Seen from a chair, the underside of a serving robot's top deck is in plain view. This cover closes it.

The deck's structure is a 2 mm steel sheet, 448x464 with 132 corners. Datum: its underside, on the robot's vertical axis; x across, y to the rear, mm. The sheet's centre lies at y = 26. In front of y = -129 the neck's own cover takes over.

Tapping screws of 3.5 mm come down through the sheet at x = ±40.5 and ±121.5, y = -90 and 150, and reach 8.5 below it. Two shorter ones, at (65,138) and (-65,-78), reach 7.5 below it and must hold the cover alone during assembly.

A camera watches the shelf below. Its 10 mm lens ends at (0,222,-17.6) and looks forward, 45 degrees down; a 19x19 foam hood round it needs a flat to seal on. Above the sheet, the edge should rise 3 to flank a band's foam seal. The band's foot stands 0.4 inside the sheet's edge, and its 2 mm foam is to be squeezed to 1.4. Stay within 40 below the sheet. We build 1,000 a year.

What the guest sees is a shallow dish with one bump, and what holds it is ten screw bosses inside. Both come from one mould, in PC-ABS with 3 mm walls.

The dish is 456 mm wide, with 136 mm corners, so its wall stands 0.9 mm outside the sheet. Its floor hangs 12 mm below the sheet, and its edge rises 5 mm above the datum, 3 mm past the sheet's top, to flank the seal. It ends 0.3 mm behind y = -129, half the seam to the neck's cover. Between edge and band the foam has 1.3 mm at the sheet's top and, as the two lean apart, 1.5 at the edge's top: 1.4 on average, as asked.

Each boss fills the 9 mm between floor and sheet and has a 2.8 mm pilot hole. Eight take the long screws; the other two let the cover hang by itself first. The bosses' walls are 2.47 mm thick at the foot, 82% of the floor's, where about 60% is the usual limit. On a plain floor a 3.3 mm ball would fit into the plastic where the two meet, and sink marks could show on the face the guest sees. So each boss has a groove round its foot, 1 mm deep in the floor and 1.5 wide. With it only a 3.0 mm ball fits there, no thicker than the floor itself.

The bump has 45 degree faces and reaches 31 mm below the sheet. Its front face lies square to the camera's view, so the foam hood meets a flat inside. The 12 mm lens hole runs vertically, in the mould's opening direction, and needs no slide. On the slope it opens as an oval 17 mm long, so the 19 mm hood has only 1 mm to seal on at its upper and lower edges, and must sit centred on the lens. The hole runs up to 1 mm above the dish's underside: if it ended level with that, it would stop 0.24 mm short of the inside at its front edge and leave a feather of plastic there.

The part in CadQuery (millimetres):

```python
"""Deck shell. z is counted from the floor; the sheet's underside, the brief's datum, lies at z = 1032."""

import math
import cadquery as cq

SIDES = (1, -1)
FAR = 400  # beyond every cover
WALL = 3
DRAFT = 0.75
SEAM = 0.6
EDGE_R = 6.5  # the dish's lower edge is rounded by 1 more
BOSS_D = 7.5
PILOT_D = 2.8
GROOVE_D, GROOVE_DEEP = 10.75, 1  # round each boss's foot, against sink marks; as deep as a boss reaches into the floor
SHEET_T = 2  # the deck's steel sheet
DECK_STRIP_PITCH = 81
DECK_STRIP_Y = 30
TRAY_SCREW_Y = 120  # the long screws stand this far before and behind DECK_STRIP_Y
HANGER = (65, 108)  # two screws hang the cover from the sheet; their y counts from DECK_STRIP_Y
HEAD_PLAN, HEAD_R = (92, -74, 126.5), 136  # at the lip's top
LIP_Z, LIP_TOP, LIP_SEAM = 1020, 1037, -129
BAND_GAP = 1.4
BAND_PLAN, BAND_R = (HEAD_PLAN[0], HEAD_PLAN[1] - 0.5, HEAD_PLAN[2]), HEAD_R - WALL - BAND_GAP
BUMP_Y = 232
BUMP_Z = 1000
BUMP_W = 44
BUMP_HOLE = 12
TRAY_EYE_Y = 222
DECK_CARRIER_Z = 1034


def tan(degrees):
    return math.tan(math.radians(degrees))


DECK_STRIP_XS = [(k - 1.5) * DECK_STRIP_PITCH for k in range(4)]
DECK_SCREWS = [(x, DECK_STRIP_Y + side * TRAY_SCREW_Y) for x in DECK_STRIP_XS for side in SIDES]
HANGERS = [(side * HANGER[0], side * HANGER[1]) for side in SIDES]
DECK_HANGERS = [(x, DECK_STRIP_Y + y) for x, y in HANGERS]


def plan_outline(plan, radius, z):
    half, front, rear = plan
    return (
        cq.Workplane("XY", origin=(0, (front + rear) / 2, z))
        .rect(2 * half, rear - front)
        .offset2D(radius)
    )


def deck_shell_body(inset=0):
    tip, high = BUMP_Z + inset * math.sqrt(2), LIP_Z + WALL + 1
    low = LIP_Z + inset
    lean = math.degrees(math.atan(0.4 / (LIP_TOP - low)))
    dish = (
        plan_outline(HEAD_PLAN, HEAD_R - 0.4 - inset, low)
        .extrude(LIP_TOP - low, taper=-lean)
        .faces("<Z")
        .edges()
        .fillet(EDGE_R + 1 - inset)
    )

    def bump_size(z):
        return BUMP_W - 2 * inset + (z - BUMP_Z) / 5, 2 * (z - tip)

    bump = (
        cq.Workplane("XY", origin=(0, BUMP_Y, tip + 1))
        .rect(*bump_size(tip + 1))
        .workplane(offset=high - tip - 1)
        .rect(*bump_size(high))
        .loft(ruled=True)
    )
    return dish.union(bump)


screws = DECK_SCREWS + DECK_HANGERS
floor = LIP_Z + WALL
boss_top = DECK_CARRIER_Z - SHEET_T
boss_height = boss_top - floor + 1

# each boss then fills the middle of its own
grooves = (
    cq.Workplane("XY", origin=(0, 0, floor - GROOVE_DEEP))
    .pushPoints(screws)
    .circle(GROOVE_D / 2 - GROOVE_DEEP * tan(DRAFT))
    .extrude(GROOVE_DEEP, taper=-DRAFT)
)
bosses = (
    cq.Workplane("XY", origin=(0, 0, boss_top - boss_height))
    .pushPoints(screws)
    .circle(BOSS_D / 2 + boss_height * tan(DRAFT))
    .extrude(boss_height, taper=DRAFT)
)
pilots = (
    cq.Workplane("XY", origin=(0, 0, floor - 0.5))
    .pushPoints(screws)
    .circle(PILOT_D / 2)
    .extrude(boss_top - floor + 0.5)
)
shell = deck_shell_body().cut(deck_shell_body(WALL)).cut(grooves).union(bosses).cut(pilots)

before_seam = (
    cq.Workplane("XY")
    .box(2 * FAR, FAR, LIP_TOP + FAR, centered=(True, False, False))
    .translate((0, LIP_SEAM + SEAM / 2 - FAR, 0))
)
# 1 higher, the lens hole clears the bump's inside
lens_hole = (
    cq.Workplane("XY", origin=(0, TRAY_EYE_Y, BUMP_Z))
    .circle(BUMP_HOLE / 2)
    .extrude(LIP_Z + 1 - BUMP_Z)
)
shell = shell.cut(before_seam).cut(lens_hole)

# Toward the seam the lip is eased for the band's seal, to meet the neck's leaning lip
easing = plan_outline(BAND_PLAN, BAND_R + BAND_GAP - 0.15, DECK_CARRIER_Z).extrude(LIP_TOP - DECK_CARRIER_Z)

result = shell.cut(easing)
```
